Inner section of a drone's arm, between the body and a folding hinge. Six per machine, 1,200 a year.

Distances run outward from the tube's inner end.

- Seats, all bored 30.1 mm: a stop from 0 to 9 mm, a clamp from 50 to 94 mm, and the hinge socket from 152 mm to its floor at 195 mm.
- M3 retaining screws enter from above at 88, 160 and 172 mm. Their tips reach 14 mm from the axis.
- A 7 mm supply lead and a 2.5 mm signal lead run inside. The neighbours' passages are 25 mm wide.
- Worst load: 95 N upward, 580 mm from the inner end.
- Wet, with crop chemicals.
- Mass counts, and the shop can't cut carbon.

The seats fix the outside at 30 mm and the length at 195 mm, floor to floor. Material and wall are left to choose.

Stock 6061-T6 tube with a 1 mm wall is sawn, drilled and anodised. The worst section is the retaining hole at 88 mm, where 95 N x 0.492 m gives 47 Nm. With the hole taken out, that is 81 MPa against a yield of about 240 MPa. An upward load compresses the top of the tube, so the holes lie on the side that is kinder in fatigue.

Three 3.2 mm holes go through the top wall only. The screw tips end level with the inner face, 14 mm from the axis, and so lock the tube without touching the leads. The 28 mm bore is wider than the neighbours' passages, so it adds no bottleneck for the loom.

CAD program (CadQuery, mm):

```python
"""Fixed tube."""

import cadquery as cq

HINGE_R = 320
TUBE_D = 30
TUBE_WALL = 1
PINCH_BACK = 6
STOP_R = 117
STOP_FLOOR = 3
CLAMP_R = 170
CLAMP_L = 26
COLLAR_L = 18
HINGE_L = 48
HINGE_FLOOR = 5
HINGE_SCREWS = (8, 20)  # retaining screws, from the socket's mouth

CLAMP_MOUTH = CLAMP_R + CLAMP_L + COLLAR_L
CLAMP_PINCH_X = CLAMP_MOUTH - PINCH_BACK
FIXED_TUBE_X = STOP_R + STOP_FLOOR
FIXED_TUBE_L = HINGE_R - HINGE_FLOOR - FIXED_TUBE_X
FIXED_TUBE_HOLES = [CLAMP_PINCH_X - FIXED_TUBE_X] + [HINGE_R - HINGE_L + x - FIXED_TUBE_X for x in HINGE_SCREWS]

tube = cq.Workplane("YZ").circle(TUBE_D / 2).circle(TUBE_D / 2 - TUBE_WALL).extrude(FIXED_TUBE_L)
holes = (
    cq.Workplane("XY", origin=(0, 0, TUBE_D / 2))
    .pushPoints([(x, 0) for x in FIXED_TUBE_HOLES])
    .circle(3.2 / 2)
    .extrude(-3)
)

result = tube.cut(holes)
```
